Used cleaning ribbon, 3.4 mm wide and 0.12 thick, is wound onto this reel, 7.4 m of it in the pen's life; it turns on a 3.4 mm post, with heights measured from the ribbon's middle and room to a radius of 21 mm above a rest at -2.95. Its hub sits at 0.8 on a drive wheel whose hub, 10.6 mm across, stands inside the reel with a wire spring round it, and the spring's two legs, 3.1 mm apart inside, at -0.6 to 0.1 and ending 8.2 mm out, must turn the reel. The housing above has 40 inner ratchet teeth, from radius 7.3 in to 6.8, starting at 2.3, against which the reel must hold 90 N mm one way and click past the other; 50,000 a year.

Acetal suits the springy pawls and runs dry on the post.

The drum has a radius of 8.6 mm, so 7.4 m of ribbon winds to √(8.6² + 7400 × 0.12/π) = 18.9 mm, inside a flange of 20. There is only one flange, below, so the mould opens and shuts without slides.

Two pawls stand on top, each a straight strut 0.8 mm thick, 2.3 high and about 10 long. They take the teeth on their blunt ends, so the load runs along them: 90/(2 × 3.8) = 12 N each. As struts fixed at one end and held at the other they would buckle at about 54 N. Their roots are rounded, since they bend each time a tooth passes.

The drum is hollow to clear the drive wheel's hub. A 3.1 mm lug hangs from a spoke between the spring's legs, and flared slits in the drum let the legs in from below as the reel is lowered.

CAD program (FreeCAD, mm):

```python
"""Take-up reel."""

from math import asin, cos, degrees, radians, sin, tan
import FreeCAD as App
import Part
from FreeCAD import Vector

FINE = 0.6
PLAY = 0.2
FIT = 0.1
SNUG = 0.05
ROOT_ROUND = 0.4
RIB = 1
FRONT_POST_R = 1.7
RIBBON_W = 3.4
REEL_TOP = RIBBON_W / 2 + PLAY
FLANGE_R, FLANGE_Z, DRUM_R, BORE_R = 20, -REEL_TOP - RIB, 8.6, 7.6
RATCHET_N = 40
RATCHET_ROOT = 7.3
SPOKE_Z, PAWL_ANGLE, PAWL_T, PAWL_ROOT, PAWL_TOP = 0.8, 4 * 360 / RATCHET_N, 0.8, -4.3, 4.2
PAWL_X, PAWL_Y = ((RATCHET_ROOT - FIT) * f(radians(PAWL_ANGLE)) for f in (cos, sin))
HUB_R = 5.3
HUB_Z = (-0.6, SPOKE_Z - PLAY)
WIRE = 0.7
LEG_Y = 1.9
LEG_R = 1.4
COIL_R = HUB_R + WIRE / 2
COIL_GAP = degrees(asin((LEG_Y + LEG_R) / (COIL_R + LEG_R)))
LEG_X = (COIL_R + LEG_R) * cos(radians(COIL_GAP))
Z_AXIS = Vector(0, 0, 1)


def disc(r, z0, z1):
    return Part.makeCylinder(r, z1 - z0, Vector(0, 0, z0))


def tapered(r):
    height = REEL_TOP - FLANGE_Z
    return Part.makeCone(r, r - height * tan(radians(FINE)), height, Vector(0, 0, FLANGE_Z))


def prism(points, z0, z1):
    outline = Part.makePolygon([Vector(x, y, z0) for x, y in [*points, points[0]]])
    return Part.Face(outline).extrude(Vector(0, 0, z1 - z0))


def span(z, x0, x1, y0, y1):
    """A rectangle given by its limits."""
    corners = [(x0, y0), (x1, y0), (x1, y1), (x0, y1), (x0, y0)]
    return Part.makePolygon([Vector(x, y, z) for x, y in corners])


def block(z0, z1, x0, x1, y0, y1):
    return Part.makeBox(x1 - x0, y1 - y0, z1 - z0, Vector(x0, y0, z0))


def drum_bore():
    # the cone's seam is turned to where the lug and a leg slit take it away
    return tapered(BORE_R).rotated(Vector(0, 0, 0), Z_AXIS, degrees(asin(2 * LEG_R / (2 * BORE_R))))


def reel_blank():
    """Flange and drum, open through."""
    flange = disc(FLANGE_R, FLANGE_Z, FLANGE_Z + RIB)
    return flange.fuse(tapered(DRUM_R)).cut(drum_bore())


def leg_slit(s):
    """A flared slit in the take-up drum for one of the friction spring's legs"""
    depth = HUB_Z[1] - FLANGE_Z
    flare = depth * tan(radians(5))
    y0, y1 = sorted((s * (LEG_Y - WIRE / 2), s * (LEG_Y + WIRE)))
    top = span(HUB_Z[1], LEG_X, DRUM_R, y0, y1)
    bottom = span(FLANGE_Z, LEG_X - flare, DRUM_R + flare, y0 - flare, y1 + flare)
    return Part.makeLoft([top, bottom], True)


inner = PAWL_Y - PAWL_T

# spokes
spokes = (
    block(SPOKE_Z, REEL_TOP, -DRUM_R, DRUM_R, WIRE / 2 - LEG_Y, LEG_Y - WIRE / 2)
    .multiFuse([
        block(SPOKE_Z, REEL_TOP, PAWL_ROOT - RIB, PAWL_ROOT, 0, DRUM_R),
        block(SPOKE_Z, REEL_TOP, -PAWL_ROOT, RIB - PAWL_ROOT, -DRUM_R, 0),
    ])
    .common(disc(BORE_R + PLAY, SPOKE_Z, REEL_TOP))
)

# lug between the friction spring's legs
lug = block(-REEL_TOP, SPOKE_Z, LEG_X + FIT, BORE_R + PLAY, WIRE / 2 - LEG_Y, LEG_Y - WIRE / 2)

# hub and two pawls, straight struts that take the teeth on their blunt ends
hub = disc(FRONT_POST_R + RIB, SPOKE_Z, PAWL_TOP)
buttress = [(PAWL_ROOT - 0.6, PAWL_Y), (-6.1, 2), (-6.1, 0), (0, 0), (PAWL_ROOT, 2)]
pawl = prism(
    [*buttress, (PAWL_ROOT, inner), (PAWL_X - FIT, inner), (PAWL_X, PAWL_Y)],
    REEL_TOP,
    PAWL_TOP,
)
root = Vector(PAWL_ROOT, inner, (REEL_TOP + PAWL_TOP) / 2)
root_edge = min(pawl.Edges, key=lambda e: e.CenterOfMass.distanceToPoint(root))
pawl = pawl.makeFillet(ROOT_ROUND, [root_edge])

reel = (
    reel_blank()
    .fuse(spokes)
    .fuse(lug)
    .fuse(hub)
    .fuse(pawl)
    .fuse(pawl.rotated(Vector(0, 0, 0), Z_AXIS, 180))
    .cut(disc(FRONT_POST_R + SNUG, FLANGE_Z, PAWL_TOP))
    .removeSplitter()
    .cut(leg_slit(-1))
    .cut(leg_slit(1))
)

result = reel
Part.show(result)
```
